Needed: a cover for the middle of a robot's wheel, to keep dirt off the axle's end and nut.
- It closes a plain 40 mm bore in the outer face of a cast aluminium rim.
- The axle's end lies 2 mm below that face. Its nut is 21 mm across corners and ends 3.6 mm below the face.
- Five bolts stand around it in 18 mm wells on a 78 mm circle. They must come out with the cap in place.
- It must stay on over door sills and when the wheel rubs along a wall, so it should stand out little. The wheel turns at 75 rpm.
- It comes off only when the axle nut is serviced.
- 480 a year.

The cap rarely comes off, so a press fit is enough and saves screws. Its skirt is 40.08 mm in diameter for the 40 mm bore and 8 mm long, with a short taper at its end to start it straight. The skirt is bored to 34 mm: that clears the nut, and leaves a 3 mm wall that gives a little as it goes in.

The disc is 51 mm across. It covers the bore's edge and stops the cap at depth, and it still ends 4.5 mm short of the bolt wells. It stands out only 3 mm, with a bevelled rim that slides off a wall instead of catching. The hollow goes right up to the rim's face, so the axle's end keeps its 2 mm.

Every surface is round, so I turn it from 6061 bar and part it off. For 480 a year a stamping tool isn't worth it.

The part in FreeCAD (millimetres):

```python
"""Hub cap."""

import FreeCAD as App
import Part
from FreeCAD import Vector

HUB_PILOT_D = 40
CAP_D = 51
CAP_HOLLOW_D = 34


def turned(profile):
    """Revolves a profile of (radius, z) about z."""
    points = [Vector(r, 0, z) for r, z in profile]
    face = Part.Face(Part.makePolygon(points + points[:1]))
    return face.revolve(Vector(0, 0, 0), Vector(0, 0, 1), 360)


def make_hub_cap():
    skirt = HUB_PILOT_D / 2 + 0.04
    return turned([(CAP_HOLLOW_D / 2, -8), (skirt - 0.4, -8), (skirt, -7), (skirt, 0), (CAP_D / 2, 0), (CAP_D / 2, 1.5), (CAP_D / 2 - 3, 3), (0, 3), (0, 0), (CAP_HOLLOW_D / 2, 0)])


result = make_hub_cap()
Part.show(result)
```
